Under the front edge of a dresser's bottom board, between the front legs, a strip is needed to keep the board from sagging.

Datum: the middle of the board's lower front edge; y to the rear.

- The board is 18 mm MDF, 394 deep.
- The legs' inner faces stand at x = ±562, from y = -6 to 32, and are upright for 35 mm below the board, then curve away.
- The floor is 150 mm below the board; 90 mm must stay clear.
- At worst, with all drawers out and full and 50 kg on the front of the top, 1,200 N comes down at mid-length. The dip should stay under 6 mm.
- Visible and painted.
- 120 a year.

Depth is what stiffens the strip, and the floor clearance allows 60 mm. I take 40, so its lower edge lines up with the bend in the legs' inner faces; 110 mm stays clear.

Beech is over four times as stiff as MDF. Even so, a 25 x 40 strip alone would dip about 22 mm. Glued to the board it works as a T-section of about 7 x 10⁹ N mm², and the dip is 1,200 x 1,124³ / (48 x 7 x 10⁹) = about 5 mm. The glue line therefore matters, and four 4 x 35 screws from above clamp it. Their 2.8 mm pilots are 17 deep.

The strip is sawn to 1,124 mm to fit between the legs, where its ends are glued as well. Its long edges are eased 1.5 mm to hold paint.

The part in FreeCAD (millimetres):

```python
"""Apron. Origin: the middle of its top face, 12.5 behind the brief's datum, which sets its front flush with the board's."""

import FreeCAD as App
import Part
from FreeCAD import Vector

WIDTH = 1200
BOARD = 18
APRON_H, APRON_T, EASE = 40, 25, 1.5  # EASE: on the long edges
APRON_SCREWS = (-500, -170, 170, 500)
KNEE_W = 38
CASE_SCREW = (4, 35)
PILOT = {3: 2, 4: 2.8, 5: 3.5, 6: 4.2}


def pilot(body, points, screw, through):
    """Pilot holes for a screw that has first passed through so much."""
    holes = [
        Part.makeCylinder(
            PILOT[screw[0]] / 2, screw[1] - through, Vector(x, y, 0), Vector(0, 0, -1)
        )
        for x, y in points
    ]
    return body.cut(holes)


length = WIDTH - 2 * KNEE_W
apron = Part.makeBox(
    length, APRON_T, APRON_H, Vector(-length / 2, -APRON_T / 2, -APRON_H)
)
long_edges = [e for e in apron.Edges if e.BoundBox.XLength > length / 2]
apron = apron.makeFillet(EASE, long_edges)
apron = pilot(apron, [(x, 0) for x in APRON_SCREWS], CASE_SCREW, BOARD)

result = apron
Part.show(result)
```
